A 24 V motor runs this shaft at 3,000 rpm, both ways, to turn a 60-tooth bronze wheel (module 1.25, one right-hand start, 37.5 mm reference radius shifted out by 1.25 mm) whose axis lies 50 mm below, in oil, with 1.3 Nm in, 1,200 N of thrust either way and no back-driving at rest. From the wheel's axis along the shaft, ball bearings sit at -50.5 to -36.5 mm (20 mm bore) and 40.5 to 53.5 mm (30 mm), a 30 mm oil seal at 57 to 64 mm, and the motor's 11 mm shaft, keyed 4 mm wide, reaches in from the plus end to 57 mm and must withdraw without losing oil. Each of the 4,000 a year enters from that end after the wheel, raised 2.8 mm in a tunnel of 15.5 mm radius over a throat 40 mm from the wheel's axis, and ends between -58 and 77.5 mm.

The wheel leaves a reference diameter of 2 x (50 - 37.5 - 1.25) = 22.5 mm. One start of 3.93 mm lead then climbs at 3.2 degrees, shallow enough for friction to hold it at rest.

The thread is 25 mm across its tips. Raised 2.8 mm, it fits the tunnel and clears the throat by 0.3 mm in the middle and 0.2 mm at its edges. The shaft is wider only toward its input end, which the wheel never meets; a 34 mm collar there takes thrust.

Wheel and thread overlap for about 28 mm, so 40 mm is threaded. At each end an 18 mm neck lies below the 19.4 mm thread root and lets the tool run out. The motor's bore is blind, which keeps the oil behind the seal, and its keyway runs out into a 15.2 mm groove.

I turn the shaft from tempered 31CrMoV9 and nitride it. That hardens the sliding flanks without a quench to distort them, so they need only polishing. Journals and bore are ground.

The model, in FreeCAD:

```python
"""Worm shaft."""

from math import pi, radians, tan

import FreeCAD as App
import Part
from FreeCAD import Vector

POINT = 140  # drill point
CENTRES = 50
IN_BEARING, END_BEARING = (30, 55, 13), (20, 47, 14)  # 6006, 6204
IN_BEARING_X = 40.5
END_BEARING_X = -50.5
TIGHT = 0.01  # k5 journals, over the bearing's bore
MODULE, TEETH, PRESSURE, SHIFT, BACKLASH = 1.25, 60, 20, 1, 0.15
WHEEL_R, LEAD = MODULE * TEETH / 2, round(pi * MODULE, 3)
WORM_R = CENTRES - WHEEL_R - SHIFT * MODULE
WORM_TIP, WORM_ROOT = round(WORM_R + MODULE, 2), round(WORM_R - 1.25 * MODULE, 2)
ROOT_W = round(LEAD / 2 - 2.5 * MODULE * tan(radians(PRESSURE)) + BACKLASH, 2)
THREAD_L, NECK_R, NECK_L, WORM_END, WORM_BORE_L = 40, 9, 9, 76.5, 25
MOTOR_X = 80
SHAFT_D = 11
SHAFT_L = 23
KEYWAY_W, KEYWAY_TOP = 4.04, 7.3  # DIN 6885, sliding fit
WORM_BORE = SHAFT_D + 0.025


def section(points):
    """Half the section of a round piece, from its (r, z) corners."""
    return Part.makePolygon([Vector(r, 0, z) for r, z in points + points[:1]])


def ring(bore, outside, z0, z1):
    outer = Part.makeCylinder(outside / 2, z1 - z0, Vector(0, 0, z0))
    return outer.cut(Part.makeCylinder(bore / 2, z1 - z0, Vector(0, 0, z0)))


END_SHOULDER = END_BEARING_X + END_BEARING[2]
END_R, IN_R = [(b[0] + TIGHT) / 2 for b in (END_BEARING, IN_BEARING)]
WORM_FAR = [(END_R - 0.5, END_BEARING_X), (END_R, END_BEARING_X + 1), (END_R, END_SHOULDER), (WORM_TIP, END_SHOULDER),
            (WORM_TIP, IN_BEARING_X - 7), (17, IN_BEARING_X - 3), (17, IN_BEARING_X)]
WORM_NEAR = [(IN_R - 1.25, WORM_END), (IN_R, WORM_END - 3.5), (IN_R, IN_BEARING_X)]
NECKS = [(-THREAD_L / 2 - NECK_L, -THREAD_L / 2), (THREAD_L / 2, THREAD_L / 2 + NECK_L)]
KEYWAY_END, RELIEF_D, RELIEF_W = MOTOR_X - SHAFT_L - 0.5, 15.2, 3  # the keyway runs out into a groove

flank = (WORM_TIP + 0.1 - WORM_ROOT) * tan(radians(PRESSURE))
gap = section([(WORM_ROOT, -ROOT_W / 2), (WORM_TIP + 0.1, -ROOT_W / 2 - flank), (WORM_TIP + 0.1, ROOT_W / 2 + flank), (WORM_ROOT, ROOT_W / 2)])
helix = Part.Wire(Part.makeHelix(LEAD, LEAD, WORM_R))
turn = helix.makePipeShell([gap], True, True)

profile = Part.Face(section([(0, END_BEARING_X)] + WORM_FAR + WORM_NEAR[::-1] + [(0, WORM_END)]))
worm = profile.revolve(Vector(0, 0, 0), Vector(0, 0, 1), 360)
for neck in NECKS:
    worm = worm.cut(ring(2 * NECK_R, 2 * WORM_TIP + 2, *neck))
for k in range(-6, 6):
    worm = worm.cut(turn.translated(Vector(0, 0, (k + 0.5) * LEAD)))

bore_end = WORM_END - WORM_BORE_L
point_l = WORM_BORE / 2 / tan(radians(POINT / 2))
bore = Part.makeCylinder(WORM_BORE / 2, WORM_BORE_L, Vector(0, 0, bore_end))
point = Part.makeCone(0, WORM_BORE / 2, point_l, Vector(0, 0, bore_end - point_l))
relief = Part.makeCylinder(RELIEF_D / 2, RELIEF_W, Vector(0, 0, KEYWAY_END - RELIEF_W))
keyway = Part.makeBox(KEYWAY_TOP, KEYWAY_W, SHAFT_L, Vector(0, -KEYWAY_W / 2, KEYWAY_END))
for tool in (bore, point, relief, keyway):
    worm = worm.cut(tool)

result = worm
Part.show(result)
```
